This frame joins a 48 g toy quadcopter and stands it on the floor (z 0, under its middle); 100,000 a year, with landings of 5 N sideways at z 1. Four motors, 7 × 16 mm, sit at x, y ±30.5 with front faces up at z 19.2, each with 0.21 N of lift, 1.1 mN m and leads running inward; a foam disc rests at z 19.5 round four 47 mm ducts, keyed 1.5 mm deep at front left, and at z 23.5 on a 164 mm circle, inside which lamps at radius 80.3 must shine out. It also carries a 22.6 × 51 board at z 14.8 (screws 1.4 × 4 at ±5.6, ±17), a 7 mm barometer pad at (-6, 0), 3.6 mm dome posts at x ±13.5, and a battery bay below z 10.3 (pegs 1.5 at ±13.5, ±3.8; screws 1.7 × 6 at y ±30.1, and up through the tray into the posts), and passes a 2.2 mm button stem at y -22.5, a 5.9 × 3.6 battery connector and, at x 0 and z 18.3, a 0.6 mm aerial wire to the front (-y).

Lamps must shine through it, motors must snap in, and every gram costs lift. Tinted polypropylene does all three, injection moulded with walls of about 0.75 mm.

Each motor has a slotted cup. Two pads 6.8 mm apart grip the can, four ledges stop it at z 3.2, and a clip reaches 0.6 mm over its shoulder. Two struts only 1 mm wide and a channel arm hold the cup, so that little of the duct is blocked. Hooks over the leads reach in from alternate sides. The floor is open under each, so the mould needs no slides.

The band is unbroken, and a lip stiffens its lower edge. Four hollow feet stand in the walls of the duct rings. Two gussets run from each to the band, so that a knock from any side doesn't twist the ring. They reach down to z 10, where 5 N × 9 mm gives about 7 MPa.

The sprue stands in the middle of the tray, so that the melt runs equally far to all sides. It is drilled out afterwards.

CAD program (CadQuery, mm):

```python
"""Carrier."""

import math
import cadquery as cq

ROTOR_PITCH = 61  # side of the rotors' square
ROTOR_R = ROTOR_PITCH / math.sqrt(2)
ROTOR_ANGLES = (225, 315, 45, 135)  # front left, front right, rear right, rear left
DUCT_D = 47
DRAFT = 0.6  # degrees, injection mouldings
FOAM_DRAFT = 1.2
PP_WALL = 0.75
ABS_WALL = 0.9
TRAY_Z = 10.3  # underside of the board tray
BOARD_Z = 14.8  # underside of the flight board
DECK_Z = 15.5  # underside of band, rings and struts
FOAM_Z = 19.5  # seam in the ducts
HUB_Z = 20.8
RIM_Z = 23.5  # seam between foam and band
FLOOR_Z = TRAY_Z + PP_WALL
FOAM_WALL = 4  # wall of the foam disc, which is hollow from below
DUCT_FOOT = 3
SKIRT_R = 79.2  # outside of the foam disc's skirt, which carries the lamps
KEY_W, KEY_FOOT_W, KEY_H = 26, 23, 1.5  # step in the seam of the front left duct, which keys the disc to the carrier
BAND_D, BAND_LEAN, BAND_ROUND = 164, 0.7, 2
LIP_R = 78.5  # inner edge of the band's lip
TRAY_W, TRAY_L = 46, 57
STRUT_W, STRUT_H, STRUT_ANGLE = 1, 2.5, 60  # two to a duct, each side of the diagonal
TIE_W, TIE_RIB_H = 2, 3  # from ring to band
CHANNEL_W = 1.8  # wire channel of an arm
HOOK_L, HOOK_REACH, HOOK_Z = 2, 1.1, 17.45  # hooks that reach over the leads from alternate sides
HOOK_PLACES = (8.5, 14, 19.5)  # from the rotor's axis
CUP_D, CUP_Z, CUP_ROUND = 8.9, 0.5, 2
CUP_BORE = 7.1  # clear of the motor's can, so that the slotted cup can spring
CUP_GRIP_D, CUP_GRIP_W, CUP_SEAT_H = 6.8, 3, 2.5  # two pads press on the 7 mm can; drafted above the seat
CLIP_W, CLIP_R, CLIP_TIP_R = 2.4, 4.6, 2.9  # hooks over the can's shoulder
CUP_SLOT_W = 3  # under the clip: it frees the mould, and cools the can
CUP_LEDGE_D, CUP_HOLE_D = 5.4, 2.5  # four ledges under the can, and a hole to push it out
KEYHOLE = 5.6  # from the rotor's axis to the end of the wire way
LEAD_IN = 0.3
FOOT_X, FOOT_Y, FOOT_D = 54, 37.5, 4
BRACE_T, BRACE_DROP, BRACE_ANGLE = 0.85, 5.5, 30  # two gussets from each foot to the band
BOSS_X, BOSS_Y, BOSS_D = 5.6, 17, 2.9  # board screws
POST_X = 13.5
POST_D = 3.6
POST_RIB_W, POST_RIB_Y = 1, 2.8  # a rib on the right post lets the dome stand only one way round
PEG_Y, PEG_D = 3.8, 1.5  # pegs that place the bay
VENT_D, VENT_X, VENT_Y = 7, 5.5, 9  # cooling holes in the tray
LIGHTENING_D, LIGHTENING_X, LIGHTENING_Y = 5, 19, 16  # one in each arm of the tray
STAY_W, STAY_L, STAY_X, STAY_Y = 1.1, 3.6, 6.6, 33.5  # under the rear rings: they back the bay against a screwdriver's push
BAY_BOSS_D, BAY_BOSS_WEB = 3.6, 3  # a boss on each end wall of the tray holds the bay's nose and tail
AERIAL_NOTCH_W, AERIAL_Z = 1.2, 18.3  # in the tray's front wall
SPRUE_HOLE_D = 3.4  # where the sprue is drilled out of the tray
WELL_H = 1.5  # wall round the barometer pad
PLAY = 0.2  # between mouldings
HUB_SEAT = 3.4  # depth of the propeller hub's bore, which bottoms on the motor shaft's end
MOTOR_L = 16
MOTOR_SHAFT_L = 5
MOTOR_Z = HUB_Z + HUB_SEAT - MOTOR_SHAFT_L  # front face
NOSE_END = 27.2
DOOR_RIM_Z = 5.6
NOSE_LUG_BORE = BAY_BOSS_D + 2 * PLAY  # a cup on the nose takes the front boss, so that a driver reaches its screw
NOSE_LUG_D, NOSE_LUG_FLOOR = NOSE_LUG_BORE + 2 * ABS_WALL, DOOR_RIM_Z + ABS_WALL
BAY_SCREW_Y = NOSE_END + NOSE_LUG_D / 2
BUTTON_Y = -22.5
BUTTON_STEM_D = 2.2
BARO_AT = (-6, 0)
BARO_PAD_D = 7
POWER = (2, 2, 5.9, 3.6, 7, 0, 0, 12)  # BT2.0, both halves on leads
POWER_SOCKET_AT = (4, 35.5, 6.1)  # the back of the socket, as it is stowed in the bay's tail
WIRE_D = 0.6
POWER_WIRE_D = 1.4
POWER_BEND = 4.2
POWER_LEAD_X, POWER_LEAD_Y = POWER_SOCKET_AT[0] - 2 * POWER_BEND, (20.2, 22.4)  # where the flying lead leaves the board
LEAD_WINDOW_AT, LEAD_WINDOW_PLAY = (-2, 25.3), 0.6  # its socket passes through the tray here
BOARD_SCREW = (1.4, 4, 2.7, 1.15)
BODY_SCREW = (1.7, 6, 3.2, 1.4)
PILOT = 0.8  # of the screw's diameter


def lean(height, angle=DRAFT):
    """What a wall of that height gains by its draft."""
    return height * math.tan(math.radians(angle))


def polar(radius, angle):
    return radius * math.cos(math.radians(angle)), radius * math.sin(math.radians(angle))


def both_ways(x, y):
    return [(sx * x, sy * y) for sx in (-1, 1) for sy in (-1, 1)]


def turns(radius, *angles):
    """Places on a circle about Z, each turned to face outward."""
    return [cq.Location(cq.Vector(*polar(radius, a), 0), cq.Vector(0, 0, 1), a) for a in angles]


def placed(body, places):
    """Copies of a body at these points or locations."""
    return cq.Workplane("XY").pushPoints(places).eachpoint(lambda place: body.val().moved(place))


def outline(*points, plane="XZ"):
    """A closed outline of straight lines."""
    return cq.Workplane(plane).polyline(points).close()


def turned(*points, corner=None, radius=0):
    """The solid that an outline of (radius, height) sweeps about Z; the point with the index corner may be rounded."""
    section = cq.Sketch().polygon([*points, points[0]])
    if corner is not None:
        nearest = cq.selectors.NearestToPointSelector((*points[corner], 0))
        section = section.vertices(nearest).fillet(radius).reset()
    return cq.Workplane("XZ").placeSketch(section).revolve(360, (0, 0, 0), (0, 1, 0))


def pin(diameter, start, end, angle=DRAFT):
    """A drafted pin that has this diameter at the height start and narrows toward end."""
    return turned((0, start), (diameter / 2, start), (diameter / 2 - lean(abs(end - start), angle), end), (0, end))


def block(width, length, start, end, at=(0, 0), angle=DRAFT):
    """A drafted block that has this size at the height start and narrows toward end."""
    if angle < 0:  # drawn from its wide end
        gain = 2 * lean(abs(end - start), -angle)
        return block(width + gain, length + gain, end, start, at, -angle)
    return cq.Workplane("XY", origin=(*at, start)).rect(width, length).extrude(end - start, taper=angle)


ROTORS = [polar(ROTOR_R, a) for a in ROTOR_ANGLES]
POSTS = [(-POST_X, 0), (POST_X, 0)]


def duct_key(play):
    """The foam that reaches down into the front left ring, on the side toward the middle."""
    top, foot = KEY_W / 2 + play, KEY_FOOT_W / 2 + play
    return (
        outline((-top, FOAM_Z), (-foot, FOAM_Z - KEY_H), (foot, FOAM_Z - KEY_H), (top, FOAM_Z), plane="YZ")
        .extrude(DUCT_D)
        .intersect(pin(DUCT_D + 2 * (DUCT_FOOT + play), FOAM_Z, DECK_Z, FOAM_DRAFT))
        .cut(pin(DUCT_D - 2 * play, FOAM_Z, DECK_Z, 0))
        .rotate((0, 0, 0), (0, 0, 1), ROTOR_ANGLES[0] - 180)
        .translate((*ROTORS[0], 0))
    )


def band():
    """The unbroken translucent band in front of the lights, with the lip that stiffens it."""
    top, foot = BAND_D / 2, BAND_D / 2 - BAND_LEAN
    return turned((LIP_R, DECK_Z), (foot, DECK_Z), (top, RIM_Z), (top - PP_WALL, RIM_Z),
                  (foot - PP_WALL + 0.08, DECK_Z + PP_WALL), (LIP_R, DECK_Z + PP_WALL), corner=1, radius=BAND_ROUND)


def ring_body(start):
    """The outside of a duct ring, from the height start up to the foam."""
    return pin(DUCT_D + 2 * (PP_WALL + 0.03 + lean(DECK_Z - start)), start, FOAM_Z)


def tray_room():
    """The star-shaped room between the four ducts."""
    room = block(TRAY_W - 2 * PP_WALL, TRAY_L - 2 * PP_WALL, FOAM_Z, FLOOR_Z)
    return room.cut(placed(ring_body(TRAY_Z), ROTORS))


def rotor_mount():
    """Motor cup, wire arm, struts and ties of one duct, about its axis; +X points away from the craft's middle."""
    top, ring = DECK_Z + STRUT_H, DUCT_D / 2 + PP_WALL / 2
    arm_w = CHANNEL_W + 2 * PP_WALL + 0.1
    # The ties run on from the struts until they reach the band's lip.
    along, across = polar(ROTOR_R, STRUT_ANGLE)
    tie_end = math.sqrt((LIP_R + 0.8) ** 2 - across ** 2) - along
    rib_end = math.sqrt((SKIRT_R - FOAM_WALL - 0.3) ** 2 - across ** 2) - along
    cup = turned((0, CUP_Z), (CUP_D / 2 - lean(DECK_Z - CUP_Z), CUP_Z), (CUP_D / 2, DECK_Z),
                 (CUP_D / 2 - lean(STRUT_H), top), (0, top), corner=1, radius=CUP_ROUND)
    keyhole = KEYHOLE + PP_WALL + 0.05
    bridge = CLIP_R + PP_WALL + 0.05  # spans the slot, and carries the clip
    rib = outline((ring, DECK_Z), (rib_end, DECK_Z), (rib_end, DECK_Z + PP_WALL), (ring, DECK_Z + TIE_RIB_H))
    strut = (
        block(ring, STRUT_W, DECK_Z, top, (ring / 2, 0))
        .union(block(tie_end - ring, TIE_W, DECK_Z, DECK_Z + PP_WALL, ((ring + tie_end) / 2, 0)))
        .union(rib.extrude(PP_WALL / 2 + 0.03, both=True))
    )
    return (
        cup.union(block(keyhole, arm_w, DECK_Z, CUP_Z, (-keyhole / 2, 0)))
        .union(block(ring, arm_w, DECK_Z, top, (-ring / 2, 0)))
        .union(block(bridge, CUP_SLOT_W + 2 * PP_WALL + 0.1, DECK_Z, DECK_Z - PP_WALL - 0.05, (bridge / 2, 0)))
        .union(placed(strut, turns(0, -STRUT_ANGLE, STRUT_ANGLE)))
    )


def motor_seat():
    """What is hollow in a rotor mount: the motor's bore and ledge, the keyhole and the wire channel."""
    top, ledge, floor = DECK_Z + STRUT_H, MOTOR_Z - MOTOR_L, CUP_Z + PP_WALL
    length, mouth = DUCT_D / 2 + 2, CUP_BORE / 2 + lean(top - LEAD_IN - ledge, 0.55)
    bore = turned((0, CUP_Z), (CUP_HOLE_D / 2, CUP_Z), (CUP_HOLE_D / 2, floor), (CUP_BORE / 2 - 0.12, floor), (CUP_BORE / 2, ledge),
                  (mouth, top - LEAD_IN), (mouth + LEAD_IN, top), (0, top), corner=3, radius=CUP_ROUND - PP_WALL)
    ledges = placed(block(CUP_D, PP_WALL + 0.15, floor, ledge, angle=2),
                    turns((CUP_LEDGE_D + CUP_D) / 2, 45, 135, 225, 315))
    return (
        block(length, CHANNEL_W, FOAM_Z + 0.1, DECK_Z + PP_WALL, (-length / 2, 0))
        .union(hook_windows())
        .union(block(KEYHOLE, CHANNEL_W, FOAM_Z + 0.1, floor, (-KEYHOLE / 2, 0)))
        .union(bore)
        .cut(ledges)
        .union(cup_slot(CUP_Z))
        .union(cup_slot(top))
    )


def cup_slot(end):
    """The slot in a cup's outboard side, from the deck to the height end."""
    return block(CLIP_R - CLIP_TIP_R, CUP_SLOT_W, DECK_Z, end, ((CLIP_R + CLIP_TIP_R) / 2, 0), -DRAFT)


def hook_places(width):
    """The middles of strips of that width, which begin at the tips of the hooks."""
    return [(-x, (-1) ** k * (CHANNEL_W / 2 - HOOK_REACH + width / 2)) for k, x in enumerate(HOOK_PLACES)]


def hook_windows():
    """The channel's floor is open under each hook, for the mould."""
    return placed(block(HOOK_L, HOOK_REACH, DECK_Z, HOOK_Z, angle=0), hook_places(HOOK_REACH))


def motor_grips():
    """Two opposite pads that press on the can, the clip that holds it against the thrust, and the hooks over its leads."""
    ledge, floor, top = MOTOR_Z - MOTOR_L, CUP_Z + PP_WALL, DECK_Z + STRUT_H
    grip, hook, back = CUP_GRIP_D / 2, MOTOR_Z + 0.1, CLIP_R + PP_WALL + 0.05
    mouth = grip + lean(top - LEAD_IN - ledge - CUP_SEAT_H, 0.55)
    pads = turned((grip - 0.05, floor), (grip + 0.2, floor), (mouth + 2 * LEAD_IN, top), (mouth + LEAD_IN + 0.1, top), (mouth, top - LEAD_IN - 0.1),
                  (grip, ledge + CUP_SEAT_H), (grip, ledge))
    clip = outline((CLIP_R, DECK_Z), (back, DECK_Z), (back - 0.05, hook + PP_WALL + 0.1), (CUP_BORE / 2, hook + PP_WALL + 0.1),
                   (CLIP_TIP_R, hook + 0.15), (CLIP_TIP_R, hook), (CLIP_R, hook)).extrude(CLIP_W / 2, both=True)
    hooks = placed(block(HOOK_L, HOOK_REACH + PP_WALL, HOOK_Z, HOOK_Z + PP_WALL, angle=0), hook_places(HOOK_REACH + PP_WALL))
    return (
        pads.intersect(block(CUP_GRIP_W + 2 * lean(top - floor), 2 * CUP_D, floor, top))
        .union(clip)
        .union(hooks)
    )


def foot_braces(x, y):
    """Two gussets that splay from a foot to the band, so that a knock from any side doesn't twist the ring."""
    along, across = polar(math.hypot(x, y), BRACE_ANGLE)
    skirt, end = (math.sqrt(radius ** 2 - across ** 2) - along for radius in (SKIRT_R - FOAM_WALL - 0.3, LIP_R + 1.5))
    side = outline((0, DECK_Z - BRACE_DROP), (FOOT_D / 2 + 1, DECK_Z - BRACE_DROP), (end, DECK_Z), (end, DECK_Z + PP_WALL),
                   (skirt, DECK_Z + PP_WALL), (FOOT_D / 2 + 1, DECK_Z + TIE_RIB_H), (0, DECK_Z + TIE_RIB_H))
    brace = (
        block(2 * end, BRACE_T, DECK_Z, DECK_Z - BRACE_DROP)
        .union(block(2 * end, BRACE_T, DECK_Z, DECK_Z + TIE_RIB_H))
        .intersect(side.extrude(BRACE_T, both=True))
    )
    outward = math.degrees(math.atan2(y, x))
    return placed(brace, turns(0, outward - BRACE_ANGLE, outward + BRACE_ANGLE)).translate((x, y, 0))


def foot_body(inset=0):
    """A round-ended foot; with an inset, its hollow."""
    tip = FOOT_D / 2 - inset
    top = tip + lean(DECK_Z)
    return turned((0, inset), (tip, inset), (top, DECK_Z), (top + lean(FOAM_Z - DECK_Z) * (1 if inset else -1), FOAM_Z),
                  (0, FOAM_Z), corner=1, radius=tip - 0.4)


def bay_boss(end):
    """A boss behind the tray, down to the height end, with the web that ties it to the tray's end wall."""
    web = BAY_SCREW_Y - TRAY_L / 2 + PP_WALL / 2
    return (
        block(BAY_BOSS_WEB, web, DECK_Z, TRAY_Z, (0, BAY_SCREW_Y - web / 2))
        .union(pin(BAY_BOSS_D, DECK_Z, end).translate((0, BAY_SCREW_Y, 0)))
        .cut(pin(PILOT * BODY_SCREW[0], end, DECK_Z).translate((0, BAY_SCREW_Y, 0)))
    )


def tray_holes():
    """Everything that passes through the tray's floor."""
    holes = (
        cq.Workplane("XY", origin=(0, 0, TRAY_Z))
        .pushPoints(POSTS).circle(BODY_SCREW[0] / 2 + PLAY)
        .pushPoints(both_ways(POST_X, PEG_Y)).circle(PEG_D / 2 + 0.15)
        .pushPoints(both_ways(VENT_X, VENT_Y)).circle(VENT_D / 2)
        .pushPoints([(-LIGHTENING_X, 0), (LIGHTENING_X, 0), (0, -LIGHTENING_Y), (0, LIGHTENING_Y)]).circle(LIGHTENING_D / 2)
        .pushPoints([(0, BUTTON_Y)]).circle(BUTTON_STEM_D / 2 + PLAY)
        .extrude(PP_WALL)
    )
    # A keyhole: the battery socket passes through the window, and its leads are pushed into the slot, which grips them.
    window = (
        cq.Workplane("XY", origin=(*LEAD_WINDOW_AT, TRAY_Z))
        .rect(POWER[2] + LEAD_WINDOW_PLAY, POWER[3] + LEAD_WINDOW_PLAY)
        .extrude(PP_WALL)
        .edges("|Z").fillet(0.3)
    )
    slot = (
        cq.Workplane("XY", origin=(POWER_LEAD_X, (POWER_LEAD_Y[0] + LEAD_WINDOW_AT[1]) / 2, TRAY_Z))
        .slot2D(LEAD_WINDOW_AT[1] - POWER_LEAD_Y[0] + POWER_WIRE_D, POWER_WIRE_D, 90)
        .extrude(PP_WALL)
    )
    return holes.union(window).union(slot)


def make_carrier():
    # Board tray and duct rings
    duct = turned((0, TRAY_Z), (DUCT_D / 2 + lean(DECK_Z - TRAY_Z), TRAY_Z), (DUCT_D / 2, DECK_Z),
                  (DUCT_D / 2 + lean(FOAM_Z - DECK_Z), FOAM_Z), (0, FOAM_Z))
    carrier = (
        block(TRAY_W, TRAY_L, DECK_Z, TRAY_Z)
        .union(block(TRAY_W, TRAY_L, DECK_Z, FOAM_Z))
        .union(placed(ring_body(DECK_Z), ROTORS))
        .union(placed(block(STAY_W, STAY_L, DECK_Z, TRAY_Z), [(-STAY_X, STAY_Y), (STAY_X, STAY_Y)]))
        .union(bay_boss(TRAY_Z))
        .union(bay_boss(NOSE_LUG_FLOOR).rotate((0, 0, 0), (0, 0, 1), 180))
        .cut(tray_room())
        .cut(placed(duct, ROTORS))
        .cut(duct_key(PLAY))
        .cut(block(AERIAL_NOTCH_W, 4 * PP_WALL, AERIAL_Z - WIRE_D / 2, FOAM_Z, (0, -TRAY_L / 2), -10))
    )
    # Rotor mounts, band and feet
    mounts = turns(ROTOR_R, *ROTOR_ANGLES)
    carrier = (
        carrier.union(placed(rotor_mount(), mounts))
        .cut(placed(motor_seat(), mounts))
        .union(placed(motor_grips(), mounts))
        .union(band())
    )
    feet = both_ways(FOOT_X, FOOT_Y)
    for x, y in feet:
        carrier = carrier.union(foot_braces(x, y))
    carrier = carrier.union(placed(foot_body(), feet)).cut(placed(foot_body(PP_WALL), feet))
    # Bosses for the board, seats for the posts and the barometer's well
    bosses = both_ways(BOSS_X, BOSS_Y)
    seat = POST_D / 2 + 0.15
    post_seat = turned((seat, FLOOR_Z), (seat + PP_WALL + 0.1, FLOOR_Z), (seat + PP_WALL + 0.1, FLOOR_Z + WELL_H),
                       (seat + LEAD_IN, FLOOR_Z + WELL_H), (seat, FLOOR_Z + WELL_H - LEAD_IN))
    well = (
        cq.Workplane("XY", origin=(*BARO_AT, FLOOR_Z))
        .circle(BARO_PAD_D / 2 + PP_WALL)
        .circle(BARO_PAD_D / 2)
        .extrude(WELL_H)
    )
    return (
        carrier.union(placed(pin(BOSS_D, FLOOR_Z, BOARD_Z), bosses))
        .cut(placed(pin(PILOT * BOARD_SCREW[0], BOARD_Z, FLOOR_Z, 0), bosses))
        .union(placed(post_seat, POSTS))
        .cut(block(POST_RIB_W + 2 * PLAY, POST_RIB_Y + 1, FLOOR_Z, FLOOR_Z + WELL_H, (POST_X, (POST_RIB_Y + 1) / 2), -5))
        .union(well)
        .cut(tray_holes())
        .cut(pin(SPRUE_HOLE_D, TRAY_Z, FLOOR_Z, 0))
    )


result = make_carrier()
```
